- What it does: joins the turning half of a camera gimbal's motor to its bearings, and lets cables pass along the axis.
- Datum: the motor's mounting face, z toward the rotor. Nothing may stick out below z 0.
- Two ball bearings, 4 × 7 × 2 mm, start at z 0.7 and z 6.5. Their inner rings are 5 mm outside, and the outer rings begin at 5.3 mm. A spring washer preloads them with about 6 N, which the shaft must hold.
- The rotor has a 3.98 mm bore from z 8.7 to 11 and is pressed on flush. A shim, 4 mm inside, 5 mm outside and 0.2 mm thick, lies between it and the second inner ring.
- Up to three 1.2 mm leads in a thin liner, 2.96 mm outside, go through the middle.
- Worst use: a camera head and its fork, 110 g together, held 28 mm beyond the nearer bearing.
- Each gimbal has three motors; 9,000 a year.

The shaft needs a true running surface and the largest hole that fits inside a 4 mm bearing. It is turned from 420 stainless steel, hardened, and ground to 4 mm over both bearing seats and the rotor's seat, so one diameter serves all three.

The bore is 3 mm, which takes the 2.96 mm liner and leaves a 0.5 mm wall. The weight of head and fork bends it with 1.08 N × 28 mm = 30 N·mm. On a section modulus of 4.3 mm³ that is 7 MPa, so there is ample room for knocks.

At the bottom a head 4.9 mm across and 0.5 mm thick bears on the first inner ring. It is smaller than that 5 mm ring, so it cannot rub on the outer one. It ends at z 0.2, inside the mounting face. Once the rotor is pressed on at the other end, head and rotor hold the preload between them, without nut or clip. A 0.2 mm chamfer leads the shaft into bearings and rotor.

The part in CadQuery (millimetres):

```python
"""Gimbal shaft. Its head bears on the inner ring alone. The cup is pressed on until flush, which loads the wave washer."""

import cadquery as cq

G_MOTOR_H = 11
G_BEARING_Z = (0.7, 6.5)
G_SHAFT_D = 4
G_SHAFT_BORE = 3
G_SHAFT_HEAD = (4.9, 0.5)

G_SHAFT_END = G_BEARING_Z[0] - G_SHAFT_HEAD[1]

result = (
    cq.Workplane("XY", origin=(0, 0, G_SHAFT_END))
    .circle(G_SHAFT_HEAD[0] / 2)
    .extrude(G_SHAFT_HEAD[1])
    .faces(">Z")
    .workplane()
    .circle(G_SHAFT_D / 2)
    .extrude(G_MOTOR_H - G_BEARING_Z[0])
    .faces(">Z")
    .edges()
    .chamfer(0.2)
    .faces(">Z")
    .workplane()
    .hole(G_SHAFT_BORE)
)
```
